At the top of a robot's upper arm, a crossed roller bearing of 65 mm outside diameter joins arm to shoulder, and this piece holds its outer ring in the housing against bending of up to 217 N m, the shoulder's peak. With the ring's outer face as zero and outward positive, the ring stands 1.65 mm out of an 84 mm housing flange that has eight M3 clearance holes on a 77 mm circle, with the arm's threads beneath; a 60 mm hub turns inside with a 60 × 66 × 3 lip seal, and a turning link 84 mm across begins at 7.5. Six are needed a year.

Bending tries to lift the ring out on one side. The worst screw then sees 4 × 217 / (8 × 0.077) = 1.4 kN, which an M3 of high strength class carries. The ring is turned and parted from 7075 bar, then anodised.

A collar of 65.1 mm bore reaches 1.5 mm over the bearing and so centres the piece. That is 0.15 mm less than the ring stands out, so the screws press on the ring and not on the housing. The lip behind it is 4 mm thick with a 61 mm bore, which clears the hub by 0.5 mm. Outside the lip is the seal's pocket, 66 mm across and 3 mm deep.

The outer face ends at 7, half a millimetre from the link, so the screw heads are sunk flush. Their counterbores leave only 0.6 mm to the rim, a thin edge that I accept to keep the flange at 84 mm. The rim's chamfer is therefore only 0.2 mm, which leaves 0.4 mm at the outer face. One of 0.5 mm would thin it to 0.1 mm, a sharp edge that tears in machining.

CAD program (CadQuery, mm):

```python
"""Small retainer. The bearing ring's outer face, the brief's zero, lies at z = 66 here; outward is +z."""

import cadquery as cq

CLEAR = 3.4
HEAD_D = 5.5
RIM_CHAMFER = 0.2  # small, as the counterbores come within 0.6 of the rim
HUB_D = 60
RETAINER_LIP, RETAINER_COLLAR, SEAL_D, SEAL_T = 4, 1.5, 66, 3

flange = 84
flange_pcd = 77
flange_screws = 8
m = 3  # tie screws
bearing = (40, 65, 10)  # crossed roller
bearing_end = 66
retainer_end = bearing_end + RETAINER_LIP + SEAL_T

low, top, od = bearing_end - RETAINER_COLLAR, retainer_end, flange
bore_r = (HUB_D + 1) / 2
collar_r = (bearing[1] + 0.1) / 2
seal_r = SEAL_D / 2

ring = (
    cq.Workplane("XZ")
    .polyline([
        (bore_r, bearing_end),
        (collar_r, bearing_end),
        (collar_r, low + 0.2),
        (collar_r + 0.2, low),
        (od / 2, low),
        (od / 2, top - RIM_CHAMFER),
        (od / 2 - RIM_CHAMFER, top),
        (seal_r + 0.2, top),
        (seal_r, top - 0.2),
        (seal_r, top - SEAL_T),
        (bore_r, top - SEAL_T),
    ])
    .close()
    .revolve(360, (0, 0, 0), (0, 1, 0))
)

ring = (
    ring.faces(">Z")
    .workplane(origin=(0, 0, top))
    .polarArray(flange_pcd / 2, 180 / flange_screws, 360, flange_screws)
    .cboreHole(CLEAR, HEAD_D + 0.3, m)
)

result = ring
```
